Please design the pipe that feeds six spray hoops in a crate washer. It lies along a tunnel that slopes at 12.5°. All distances run down the slope from the joint with the screwed clean-out at its upper end.

- Supply: a vertical riser, 88.9 mm outside and 82.9 mm bore, comes from below. Its axis meets yours at 3,469 mm.
- Hoops: 33.7 mm pipe, at 80 mm and then every 380 mm. Each hoop is fed at both ends, one leaving sideways toward the tunnel's middle, one upward, square to the slope.
- Support: three cross tubes at 555, 1,510 and 2,465 mm, undersides 44.5 mm above your axis, and the tunnel's end plate at 3,420 mm, with an 89.1 mm hole.
- Room: frame posts stand 48.5 mm outward of the axis.

It carries 840 l/min of recirculated wash water with traces of peracetic acid, at 3 bar, tested at 6 bar. The neighbours are 304 stainless. We need 40 a year, without special tooling.

One straight pipe can serve all twelve hoop ends, so this is stock 304 pipe, sawn and drilled. It welds directly to its 304 neighbours, and the weak disinfectant does not call for 316.

I keep the riser's 88.9 × 3 mm section. At 840 l/min the water moves at 0.014 / 0.0054 = 2.6 m/s. Its velocity head is only 0.03 bar, so the six hoops start from nearly equal pressure. At the 6 bar test the plain wall sees 0.6 × 88.9 / (2 × 3) = 8.9 MPa. Even five times that at the edge of a hole would be 45 MPa, far below yield.

The lower end is mitred at 38.75°, half of the 77.5° turn from the riser, so two equal saw cuts meet and no special elbow is needed. The upper end is square for the clean-out.

The holes are 34 mm, which lets the 33.7 mm hoop pipes enter the wall. The side and top holes of each pair are 90° apart and leave at least 30 mm of wall between them.

CAD program (OpenSCAD, mm):

```openscad
// Manifold. Along z from its capped end; -y is up in the tunnel.

$fn = 96;
eps = 0.1;

RIB_H = 30;
SLOPE = 12.5;
TUNNEL_Y = -145;
PITCH = 63.5;
TEETH = 8;
PITCH_R = PITCH / 2 / sin(180 / TEETH);
LINK_HEIGHT = 28.6;
SHAFT_H = 132;
STRIP_FLOOR = 8;  // wear strips
RAIL_H = 20;
RAIL_TOP = SHAFT_H + PITCH_R - LINK_HEIGHT / 2 - STRIP_FLOOR;
CROSS_H = RAIL_TOP - RAIL_H - RIB_H / 2;
MAIN_D = 88.9;  // DN80
MAIN_WALL = 3;
MAIN_LONG_R = 114;
FLANGE_80_THICK = 20;  // PN16 flange 80
PUMP_Y = [3160, 3520];
DELIVERY_Y = PUMP_Y[1] + FLANGE_80_THICK + MAIN_LONG_R;
MANIFOLD_H = CROSS_H - RIB_H / 2 - MAIN_D / 2;
MANIFOLD_U = 400;
MITRE = (90 - SLOPE) / 2;
HOOP_HOLE = 34;
HOOP_U = [for (k = [0:5]) 480 + 380 * k];  // from the tunnel's upper end, like MANIFOLD_U

// How far along the tunnel its level h passes over y.
function tunnel_u(y, h) = (y - TUNNEL_Y - h * sin(SLOPE)) / cos(SLOPE);

// Along z from 0; the upper end falls toward +y by the mitre.
module pipe(d, wall, length, mitre) {
    difference() {
        linear_extrude(length + d)
            difference() {
                circle(d = d);
                circle(d = d - 2 * wall);
            }
        translate([0, 0, length])
            rotate([-mitre, 0, 0])
                translate([-d, -2 * d, 0])
                    cube([2 * d, 4 * d, 2 * d]);
    }
}

depth = MAIN_D / 4;

difference() {
    pipe(MAIN_D, MAIN_WALL, tunnel_u(DELIVERY_Y, MANIFOLD_H) - MANIFOLD_U, MITRE);

    // hoop ports, toward -x and -y
    for (u = HOOP_U, way = [[0, -90, 0], [90, 0, 0]])
        translate([0, 0, u - MANIFOLD_U])
            rotate(way)
                translate([0, 0, MAIN_D / 2 - depth])
                    cylinder(d = HOOP_HOLE, h = depth + eps);
}
```
